Guests take their order out of this compartment, and technicians pull it out forward to reach the drives beneath. Datum: robot centre at the floor, y rearward.

- Holds a bag 270 × 340 × 200 high, 7.5 kg. Wipes clean and holds spilt drink.
- Comes out through an opening 327 wide, z 308.5 to 550.5.
- A separate mouth frame with a lip is cemented to its front at y −196.
- Rests on a shelf at z 309, which is open from x −152 to 152 and y −150 to 137. Two rubber feet at (±100, 158) reach z 315.4.
- Two door motors beneath reach z 306: one at x −120 to −88, y −45 to 68, the other at x 86 to 118, y −145 to −32.
- Held from behind through a flange with its front face at y 207, holes at x ±100, z 335.
- A lamp on the inside of the back wall, at x 0, z 519, needs its plug passed through.
- 3,000 a year.

A tub without joints cannot drip from its floor or back, so I mould it in one piece from ABS, 3 thick, which also takes cement for the mouth frame. The draft tilts the floor about 7 down towards the mouth, so a spill stands against the frame's lip and the cemented joint. The cement must therefore run unbroken all round the mouth, or drink drips on the drives.

It is 390 deep, and so long a core needs draft. At 1.05 degrees the inside shrinks from 320 × 235 at the mouth to about 306 × 221 at the back, still enough for the bag. Outside, the mouth is 326 × 241 and passes the opening with 0.5 all round. The floor rises 6.5 on its way to the rubber feet, which fill that gap.

The floor spans the shelf's window. Under 7.5 kg spread evenly I expect a sag of about 4 mm, with some 2 to 3 MPa of stress; that needs a test. The motors stand to the sides, where the floor should sink by less than 3, and they lie 3.9 or more below it. So it should clear them, which the test must show too.

Two bosses on the back reach the flange for thread-forming screws. A shallow dome in the middle of the back wall takes the sprue, and a 9 mm hole passes the lamp's plug. The mouth corners have a radius of 14, and the back edges 5, for wiping.

The model, in CadQuery:

```python
"""Lower liner."""

from math import radians, tan
import cadquery as cq

DEPTH = 490
HY = DEPTH / 2
WALL = 3
LINER_TAPER = 1.05
DRAFT, DEEP_DRAFT = tan(radians(0.7)), tan(radians(LINER_TAPER))
SIDES = (-1, 1)
DOOR_STEP = 15
NOSE_Y = -HY + 2 * DOOR_STEP
BAY_W, BAY_DEPTH, BAY_R = 320, 409, 14
BAYS = {"lower": (312, 235), "upper": (612, 315)}  # floor, height
LINER_Y = -196
BACK_Y = NOSE_Y + BAY_DEPTH
PILOT, BOSS_D = 2.4, 6.2  # for 3 mm thread-forming screws
FLANGE_Y = BACK_Y + WALL + 10  # front face of the rear flanges
LINER_SCREW_X = 100
REAR_SCREW_RISE = 26


def pair(u, *vs):
    return [(s * u, v) for s in SIDES for v in vs]


CABIN_LIGHT_DROP = {"lower": 28, "upper": 80}


def taper(x, z, root, root_d, tip, tip_d):
    """A round post along Y, root_d across at the root and tip_d at the tip."""
    return (
        cq.Workplane("XZ", origin=(x, root, z))
        .circle(root_d / 2)
        .workplane(offset=root - tip)
        .circle(tip_d / 2)
        .loft(ruled=True)
    )


def bay_mouth(bay, grow):
    floor, height = BAYS[bay]
    return cq.Sketch().rect(BAY_W + 2 * grow, height + 2 * grow).vertices().fillet(BAY_R + grow)


def liner_body(bay, grow):
    """A compartment as a solid. The dome on its back takes the gate."""
    floor, height = BAYS[bay]
    middle = floor + height / 2
    back = bay_mouth(bay, grow - DEEP_DRAFT * (BACK_Y - LINER_Y))
    body = (
        cq.Workplane("XZ", origin=(0, LINER_Y, middle))
        .placeSketch(
            bay_mouth(bay, grow),
            back.moved(cq.Location(cq.Vector(0, 0, LINER_Y - BACK_Y - grow))),
        )
        .loft(ruled=True)
        .faces(">Y")
        .edges()
        .fillet(5 + grow)
    )
    dome = taper(0, middle, BACK_Y + grow, 70 + grow, FLANGE_Y - WALL + grow, 40 + grow)
    return body.union(dome)


bay = "lower"

floor, height = BAYS[bay]
screws = pair(LINER_SCREW_X, floor - WALL + REAR_SCREW_RISE)

tub = liner_body(bay, WALL).cut(liner_body(bay, 0))

# screw bosses
boss_root = BACK_Y + 1
for x, z in screws:
    tub = tub.union(taper(x, z, boss_root, BOSS_D + 2 * DRAFT * (FLANGE_Y - boss_root), FLANGE_Y, BOSS_D))
tub = tub.cut(
    cq.Workplane("XZ", origin=(0, FLANGE_Y, 0)).pushPoints(screws).circle(PILOT / 2).extrude(10)
)

# cabin light
tub = tub.cut(
    cq.Workplane("XZ", origin=(0, BACK_Y + WALL, floor + height - CABIN_LIGHT_DROP[bay]))
    .circle(9 / 2)
    .extrude(WALL)
)

result = tub
```
